Two of these hold a plate of switchgear off the rear wall of an electrical bay, which makes 500 a year. The wall is an upright steel sheet 1 mm thick. The plate is 1.5 mm thick, 320 wide and 260 high, and its back must lie 20 mm in front of the wall. It is fixed by M5 screws 10 mm long, on two upright lines 260 mm apart, each with one screw 118 above and one 118 below the plate's middle. With its devices it weighs about 3 kg, so each part carries some 15 N. The plate has to come off from the front, with no access behind it. The bay is dry.

The load is small; what counts is a firm stand-off and threads that can be reached from the front. I fold a top-hat section from 1 mm DC01, as long as the plate is high. It is 20 high, which sets the plate's distance, and its two feet give a width of 70 and lie flat on the wall for welding. The hat also stiffens the thin sheet behind it. It is powder coated together with the wall.

The crown has two 6.4 holes at ±118 for M5 clinch nuts, pressed in from inside before welding, so nobody has to hold a nut later. A 10 mm screw through the 1.5 plate reaches 8.5 behind the crown's face, and its tip stays 11.5 clear of the wall.

The part in OpenSCAD (millimetres):

```openscad
// Gear rail.

$fn = 96;

T = 1.0;  // the folded sheet
TAB = 20;  // its welding flanges
RIB_W = 30;
RIB_H = 20;
GEAR_SIZE = [320, 260];
GEAR_SCREW_Y = [-118, 118];
CLINCH_HOLE = 6.4;  // M5

// Area below the upper face of the hat, running on past the feet.
// Bends have an inside radius of T and an outside radius of 2 * T.
module below_hat() {
    x = RIB_W / 2 + T;
    foot = x + 2 * TAB;
    offset(r = 2 * T) offset(delta = -2 * T)
        offset(r = -T) offset(delta = T)
            polygon([
                [-foot, -RIB_H], [foot, -RIB_H], [foot, T], [x, T],
                [x, RIB_H], [-x, RIB_H], [-x, T], [-foot, T]
            ]);
}

// Section of the folded sheet, cut to the width of the feet.
module hat_section() {
    x = RIB_W / 2 + TAB;
    intersection() {
        difference() {
            below_hat();
            offset(delta = -T) below_hat();
        }
        translate([-x, -T]) square([2 * x, RIB_H + 2 * T]);
    }
}

// Holes along z, reaching so far to each side of their points.
module holes(d, points, reach = 5) {
    for (p = points)
        translate(p) cylinder(d = d, h = 2 * reach, center = true);
}

// A top-hat stiffener along y, its feet on z = 0.
module hat(length) {
    rotate([90, 0, 0])
        linear_extrude(height = length, center = true)
            hat_section();
}

difference() {
    hat(GEAR_SIZE[1]);
    holes(CLINCH_HOLE, [for (y = GEAR_SCREW_Y) [0, y, RIB_H]]);
}
```
